The base joint of a 10 kg robot arm turns ±170° about a vertical axis. This piece stops it mechanically just beyond that. Levels are in mm above the floor.

- Socket in the iron pedestal: 25 mm reamed bore, 124 mm from the joint axis, from level 214 down to 124. A 6.6 mm hole enters it from the front at level 160.
- The turning lug is 23 mm wide with straight flanks, centred on a radius, at levels 266 to 278. The turret's underside is at 278, but a boss round the lug, 36 mm wide, hangs down to 277.
- Towards the axis, turning parts reach 112 mm radius.
- The drive can push with 1,225 N·m. The piece must not yield then.
- In a crash it must bend rather than snap, spare the pedestal, and be replaceable once the turret is lifted off.
- Oil mist; 1,000 a year.

The pin is a cantilever that must be strong but tough, so it is turned from tempered 42CrMo4, yield 750 MPa, and blackened. It isn't hardened further.

- **Shank:** 24.96 mm, 90 mm deep in the socket. An M6 cross thread at level 160 takes a screw from the front, so the pin can't lift. After a crash it comes out upwards, with the turret off.
- **Bending part:** 22 mm up to level 260. The lug pushes with 1,225 / 0.122 = 10 kN, on average 57 mm above the socket. That gives 570 N·m / 1,045 mm³ = 545 MPa.
- **Tip:** 18 mm, up to 275.5, which leaves 2.5 mm under the turret, and 1.5 mm under the lug's boss. The joint stops at 170.5°. A 22 mm tip would stop it at 169.5°, inside the working range.

The shoulders have a radius of 0.8 mm.

The model, in FreeCAD:

```python
"""Stop pin."""

import math
import FreeCAD as App
import Part
from FreeCAD import Vector

PITCH = {6: 1}
LEAD = 0.5
SLIP = 0.04

J1_REDUCER = {"flange_z": (9, 54)}
PEDESTAL_TOP = 214
J1_CARRIER_Z = PEDESTAL_TOP - 3
J1_STOP = {"pin": 22, "shank": 25, "floor": 124, "screw": 160}
TURRET_Z = J1_CARRIER_Z + J1_REDUCER["flange_z"][1]
TURRET_RIM = 278


def root_arc(r, z, root):
    """The rounded root where radius r meets the shoulder at z."""
    leg = root * (1 - math.sqrt(0.5))
    return Part.Arc(Vector(r + root, 0, z), Vector(r + leg, 0, z + leg), Vector(r, 0, z + root)).toShape()


shank = (J1_STOP["shank"] - SLIP) / 2
pin = J1_STOP["pin"] / 2
end = 18 / 2
floor = J1_STOP["floor"]
shoulder = TURRET_Z - 5
top = TURRET_RIM - 2.5
root = 0.8
end_lead = 0.3

# Half section in the XZ plane, with a chamfer on each edge that stands out
edges = Part.makePolygon([
    Vector(pin, 0, PEDESTAL_TOP + root),
    Vector(pin, 0, shoulder - LEAD),
    Vector(pin - LEAD, 0, shoulder),
    Vector(end + root, 0, shoulder),
]).Edges
edges.append(root_arc(end, shoulder, root))
edges += Part.makePolygon([
    Vector(end, 0, shoulder + root),
    Vector(end, 0, top - end_lead),
    Vector(end - end_lead, 0, top),
    Vector(0, 0, top),
    Vector(0, 0, floor),
    Vector(shank - LEAD, 0, floor),
    Vector(shank, 0, floor + LEAD),
    Vector(shank, 0, PEDESTAL_TOP - LEAD),
    Vector(shank - LEAD, 0, PEDESTAL_TOP),
    Vector(pin + root, 0, PEDESTAL_TOP),
]).Edges
edges.append(root_arc(pin, PEDESTAL_TOP, root))
body = Part.Face(Part.Wire(edges)).revolve(Vector(0, 0, 0), Vector(0, 0, 1), 360)

# Tapped hole for the screw, from the +X side to the axis, with its drill going on
d = 6
drill = d - PITCH[d]
deep = -2 * PITCH[d]
z = J1_STOP["screw"]
section = Part.makePolygon([
    Vector(shank + 1, 0, z),
    Vector(shank + 1, 0, z + d / 2),
    Vector(0, 0, z + d / 2),
    Vector(0, 0, z + drill / 2),
    Vector(deep, 0, z + drill / 2),
    Vector(deep - drill / 2 * math.tan(math.radians(20)), 0, z),
    Vector(shank + 1, 0, z),
])
screw = Part.Face(section).revolve(Vector(0, 0, z), Vector(1, 0, 0), 360)

result = body.cut(screw)
Part.show(result)
```
